Design the rear right arm of a folding quadcopter, 60,000 a year. At its outer end it carries a rotor motor with a 15.6 mm base, held by three M2 screws on a 10 mm circle and leaning 6 degrees outward; thrust reaches 3.2 N and reaction torque 33 N mm. The hinge axis is 52 mm inboard and 1 mm to the side. There the arm turns on a 3 mm pin above and an 8.15 mm collar below, in a pocket 15.8 mm high. Round the pin it houses a spring of 26 to 43 N and a sliding cam, 8 mm round with three flats 3.4 mm from the axis, which must turn with the arm. It swings 87.5 degrees between stops in the body. Under the motor a leg folds on a 2 mm pin, 12 mm long, and snaps at both ends. A cover that carries the lamp closes the arm from below, on two 1.4 mm thread-forming screws 19 and 33 mm inboard of the motor. Five thin wires run from motor and lamp to the body, rising through its roof beside the hinge.

Thrust puts 3.2 x 52 = 166 N mm on the hinge, so I set the two bearings as far apart as the pocket allows, nearly 14 mm, for about 12 N each from thrust. The spring pushes the arm up against the roof through a small pad inboard of the pin. That tips the arm into its bearings the same way as the rotor does and takes out the play. With the arm open the spring's 26 N, 2.5 mm from the pad, adds 65 N mm, so each bearing carries about 17 N in flight.

Glass-filled nylon gives stiffness in thin walls. The beam is a channel 9.5 mm wide with 1.2 mm walls, open below so that wires can be laid in and the core drawn out. The motor sits 2.7 mm deep in a 19.2 mm pod, on a 1.6 mm seat.

The root's bore has three flats that turn the cam. A heel reaching 8.4 mm from the hinge axis meets the body's shoulder. Lands inside the pod spring the leg's cheeks for its two snaps. The top edge is bevelled near the hinge, where the folded arm passes under the wires.

The part in CadQuery (millimetres):

```python
"""Rear right arm. The origin is on the pod's axis at its underside, and the motor's leaning axis crosses that axis at SEAT_Z; x points outward, y to the side toward which the arm folds, z up.
DECK_Z, ARM_Z and CAM_Z are heights in the aircraft: of the pocket's roof, of this origin, and of the foot of the fixed cam that bears the collar."""

import math
import cadquery as cq

WALL, DRAFT = 1.2, 0.8
SMALL_PILOT = 1.1
DECK_Z = 45
ARM_Z = 31
ARM_L, BEAM_W = 52, 9.5
CRANK = -1
HEEL_X, REAR_HEEL = 0.5, 8.4  # the open arm stops with its heel on a shoulder in the pocket
BEAM_TOP = [(-62, 13.6), (-41, 13.6), (-29, 11.2), (-23, 11.2), (-10, 14.2), (0, 14.2)]
POD_D, POD_DRAFT = 19.2, 1
MOTOR_TILT, SEAT_Z, SEAT_WALL, SEAT_DEPTH, SEAT_D = 6, 12.3, 1.6, 2.7, 16.4
WIRE_SLOT = (-41.8, 10, 7.5, 3)  # x, z, length, height
WIRE_RELIEF = (4, 8.6, 1.1)  # a bevel on a rear arm's top edge, where it folds under the grommet and its wires: from and to, off the hinge, and depth
COVER_SCREW_X = (-19, -33)
ARM_COVER_SEAT = 2.3
BARREL_D = 10.6
BARREL_FOOT = -1.5
JOURNAL_D = 8.3  # the arm turns on the fixed cam's collar below, and on the pin 14 above it
THRUST_PAD = (-3.3, -1.7, 1.8)  # from, to, half width: it lies inboard of the pin, so the spring tips the arm into its bearings the way the rotor does
HINGE_PIN_D = 3
HINGE_PLAY = 0.15
CAM_D = 8
CAM_FLAT = 3.4
CAM_LOBES = 3
CAM_PLAY = 0.2
CAM_Z = 27.4
FIXED_CAM_H = 3.8
BORE_TOP = BEAM_TOP[0][1] - WALL
LEG_PIVOT = (5, 2.3)
LEG_PIN_D = 2
LEG_PIN_L = 12
LEG_PIN_SEAT = LEG_PIN_D + 0.04
CHEEK_Y = (1.7, 3.5)
CHEEK_R = 2.2
CHEEK_ROOT = 13.8
CHEEK_DRAFT = 0.55
TAIL_R, TAIL_W, LAND_LIFT, LAND_RAMP = 4.1, 2.2, 0.4, 50
MOTOR_SCREW_R = 5


def slope(height, draft=DRAFT):
    return abs(height) * math.tan(math.radians(draft))


def oblong(x0, x1, y0, y1, r=0):
    return [(x0, y0, r), (x1, y0, r), (x1, y1, r), (x0, y1, r)]


def outline(corners, grow=0, z=0):
    """A closed wire through corners (x, y, radius), moved outward by grow."""
    if sum(a[0] * b[1] - b[0] * a[1] for a, b in zip(corners, corners[1:] + corners[:1])) < 0:
        corners = corners[::-1]
    points, bends = [cq.Vector(c[0], c[1], z) for c in corners], []
    for k, point in enumerate(points):
        come, go = (point - points[k - 1]).normalized(), (points[(k + 1) % len(points)] - point).normalized()
        turn = math.atan2(come.cross(go).z, come.dot(go))
        out = (come + go).normalized().cross(cq.Vector(0, 0, 1))
        tip = point + out * (grow / math.cos(turn / 2))
        r = math.copysign(max(corners[k][2] + grow * math.copysign(1, turn), 0.2), turn) if corners[k][2] else 0
        run = r * math.tan(turn / 2)
        bends.append((tip - come * run, tip - out * (r / math.cos(turn / 2) - r), tip + go * run))
    edges = []
    for bend, following in zip(bends, bends[1:] + bends[:1]):
        if (bend[0] - bend[2]).Length > 1e-6:
            edges.append(cq.Edge.makeThreePointArc(*bend))
        edges.append(cq.Edge.makeLine(bend[2], following[0]))
    return cq.Wire.assembleEdges(edges)


def drafted(corners, z0, z1, grow=0, draft=DRAFT):
    """A prism that has its size at z0 and narrows toward z1."""
    return cq.Solid.makeLoft([outline(corners, grow, z0), outline(corners, grow - slope(z1 - z0, draft), z1)], True)


def peg(d, z0, z1, at=(0, 0), draft=DRAFT):
    """A round boss or core pin that has its size at z0 and narrows toward z1."""
    return cq.Solid.makeCone(
        d / 2, d / 2 - slope(z1 - z0, draft), abs(z1 - z0), cq.Vector(at[0], at[1], z0), cq.Vector(0, 0, z1 - z0)
    )


ALONG_Y = cq.Location(cq.Plane((0, 0, 0), (0, 0, 1), (0, 1, 0)))  # its x is z, its y is x
MOTOR_SEAT = cq.Plane(cq.Location((0, 0, SEAT_Z), (0, 1, 0), MOTOR_TILT))
MOTOR_SCREWS = [(MOTOR_SCREW_R * math.cos(a), MOTOR_SCREW_R * math.sin(a)) for a in (math.radians(120 * k) for k in range(3))]


def cam_room(play, z0, z1, draft):
    """The cam's section, round with a flat at each lobe."""
    reach = 2 * CAM_FLAT + play
    flats = [(reach * math.cos(a), reach * math.sin(a), 0) for a in (math.radians(60 + 120 * k) for k in range(CAM_LOBES))]
    return cq.Workplane(obj=peg(CAM_D + play, z0, z1, draft=draft)).intersect(drafted(flats, z0 - 0.1, z1 + 0.1, 0, draft))


def under_beam_top(depth=0):
    side = outline(
        [(BEAM_TOP[0][0], -2, 0), *((x, z, 14 * (0 < k < len(BEAM_TOP) - 1)) for k, (x, z) in enumerate(BEAM_TOP)), (0, -2, 0)],
        -depth,
        -15,
    )
    prism = cq.Solid.extrudeLinear(side, [], cq.Vector(0, 0, 30))
    return cq.Workplane(obj=prism.moved(cq.Location(cq.Plane.named("XZ"))))


def arm_plan():
    """The beam with its root round the hinge, and the heel behind it."""
    r, half = BARREL_D / 2, BEAM_W / 2
    inner, heel = -ARM_L - r, HEEL_X - ARM_L
    barrel_back = [(inner, CRANK - r, r - 0.1), (heel, CRANK - r, 0.4)]
    blend = [(-10.5, -half, 7), (-4.5, -half - 3, 0), (-4.5, half + 3, 0), (-10.5, half, 7)]  # it flares into the pod
    tooth = [(heel, CRANK - REAR_HEEL, 0.6), (heel + 2.2, CRANK - REAR_HEEL, 0.8), (heel + 2.6, CRANK - r + 0.5, 1)]
    return [*barrel_back, *tooth, (13 - ARM_L, -half, 6), *blend, (inner, half, r)]


CHANNEL = oblong(BARREL_D / 2 + 0.2 - ARM_L, -4, WALL - BEAM_W / 2, BEAM_W / 2 - WALL, 1)
LEG_NOTCH = (CHEEK_Y[1] + 0.2, LEG_PIVOT[1] + CHEEK_R + 0.5)  # half width, height
PAD_X = LEG_PIVOT[0] - TAIL_R - 0.2  # where the pads for the leg's pin begin


def below_seat(z):
    return cq.Workplane(MOTOR_SEAT).workplane(offset=z).rect(40, 40).extrude(-30 - z)


def over_seat(d, z):
    """A round room that stands on the motor's slanting seat."""
    return cq.Workplane(obj=peg(d, SEAT_Z - 3, 20, draft=-DRAFT)).cut(below_seat(z))


def arm_solid():
    beam = cq.Workplane(obj=drafted(arm_plan(), 0, 16)).intersect(under_beam_top())
    pod = cq.Workplane(obj=peg(POD_D, 0, 18, draft=POD_DRAFT)).intersect(below_seat(SEAT_DEPTH))
    return pod.union(beam)


def leg_pads(side):
    """Beside each cheek: the seat of the leg's pin, and a rib that carries the detent's land."""
    return [drafted(oblong(x, POD_D, side * LEG_NOTCH[0], side * y), -1, 14, 0, -DRAFT) for x, y in ((PAD_X, LEG_NOTCH[0] + WALL), (LEG_PIVOT[0] - 1.7, POD_D))]


def detent_land(side):
    """It fills the quarter between the tail's two places, and slopes down to each."""
    x, z = LEG_PIVOT
    tail, foot = CHEEK_Y[1] - slope(CHEEK_ROOT - x + TAIL_R - 1, CHEEK_DRAFT), LEG_NOTCH[0] + 0.1
    run = 1 / math.tan(math.radians(LAND_RAMP))

    def plan(top):
        edge = x - TAIL_W / 2
        return [(PAD_X + 0.1, side * (foot + 0.3), 0), (PAD_X + 0.1, side * top, 0), (edge - run * (tail - top), side * top, 0), (edge + run * (foot + 0.3 - tail), side * (foot + 0.3), 0)]

    start, crest = z + TAIL_W / 2 - run * (foot - tail), z + TAIL_W / 2 + run * LAND_LIFT
    land = cq.Solid.makeLoft(
        [outline(plan(foot), 0, start), outline(plan(tail - LAND_LIFT), 0, crest), outline(plan(tail - LAND_LIFT), slope(8, 0.55), crest + 7.6)],
        True,
    )
    pivot = cq.Workplane("XZ", origin=(x, 0, z)).circle(CHEEK_R + 0.25).extrude(POD_D, both=True)
    return cq.Workplane(obj=land).cut(pivot)


def arm_cores():
    """The wire slot and the blind hole for the leg's pin; both are cored from the side toward which the arm folds."""
    x, z, length, height = WIRE_SLOT
    section = oblong(z - height / 2, z + height / 2, x - length / 2, x + length / 2, 1.3)
    slot = drafted(section, 30, BEAM_W / 2 - WALL - 0.3, 0.3, 0.65).moved(ALONG_Y)
    pin = (
        cq.Workplane("XZ", origin=(LEG_PIVOT[0], -LEG_PIN_L / 2, LEG_PIVOT[1]))
        .circle(LEG_PIN_SEAT / 2)
        .extrude(-30 - LEG_PIN_L / 2)
    )
    return [slot, pin]


def wire_relief():
    start, end, depth = WIRE_RELIEF
    foot, top = (oblong(start - grow - ARM_L, end + grow - ARM_L, BEAM_W / 2 - grow, BEAM_W, 1) for grow in (0, depth))
    return cq.Solid.makeLoft([outline(foot, 0, BORE_TOP - 0.3), outline(top, 0, BEAM_TOP[0][1] + 0.1)], True)


hinge = (-ARM_L, CRANK, 0)

channel = cq.Workplane(obj=drafted(CHANNEL, -1, 15)).intersect(under_beam_top(WALL + 0.1))

room = (
    cq.Workplane(obj=peg(POD_D - 2 * WALL, -1, 18, draft=POD_DRAFT))
    .union(channel)
    .cut(over_seat(POD_D - 0.2, -SEAT_WALL))
)
for x in COVER_SCREW_X:
    room = room.cut(peg(3.2, ARM_COVER_SEAT, 14, (x, 0), -0.5))
for solid in [*leg_pads(-1), *leg_pads(1), detent_land(-1), detent_land(1)]:
    room = room.cut(solid)

thrust_pad = drafted(oblong(*THRUST_PAD[:2], -THRUST_PAD[2], THRUST_PAD[2], 0.5), BORE_TOP + 0.5, DECK_Z - ARM_Z - 0.03)
part = (
    arm_solid()
    .union(peg(BARREL_D - 0.05, 0.01, BARREL_FOOT, hinge))
    .union(cq.Workplane(obj=thrust_pad).translate(hinge))
    .cut(room)
    .cut(over_seat(SEAT_D, 0))
)

# the hinge
journal = (
    cq.Workplane(origin=(-ARM_L, CRANK, BARREL_FOOT - 1))
    .circle(JOURNAL_D / 2)
    .extrude(CAM_Z + FIXED_CAM_H + 0.3 - ARM_Z - BARREL_FOOT + 1)
)
part = (
    part.cut(cam_room(CAM_PLAY + 0.08, 0, BORE_TOP, 0.5).translate(hinge))
    .cut(journal)
    .cut(peg(JOURNAL_D + 0.6, BARREL_FOOT - 0.01, BARREL_FOOT + 0.35, hinge, 45))
    .cut(cq.Workplane(origin=hinge).circle((HINGE_PIN_D + HINGE_PLAY) / 2).extrude(16))
)

# the motor's seat
part = (
    part.cut(cq.Workplane(origin=(0, 0, SEAT_Z - 3)).pushPoints([(x - 0.1, y) for x, y in MOTOR_SCREWS]).circle(1.2).extrude(5))
    .cut(cq.Workplane(origin=(0, 0, SEAT_Z - 3)).circle(2.5).extrude(5))
    .cut(cq.Workplane(origin=(-6.3, 0, SEAT_Z - 3)).circle(1.5).extrude(5))  # the motor's leads
)

# the leg's cheeks, the cover's screws, the side cores
part = part.cut(drafted(oblong(LEG_PIVOT[0], POD_D, -LEG_NOTCH[0], LEG_NOTCH[0]), -1, LEG_NOTCH[1])).cut(
    cq.Workplane().pushPoints([(x, 0) for x in COVER_SCREW_X]).circle(SMALL_PILOT / 2).extrude(9.5)
)
for core in arm_cores():
    part = part.cut(core)

result = part.cut(wire_relief())
```
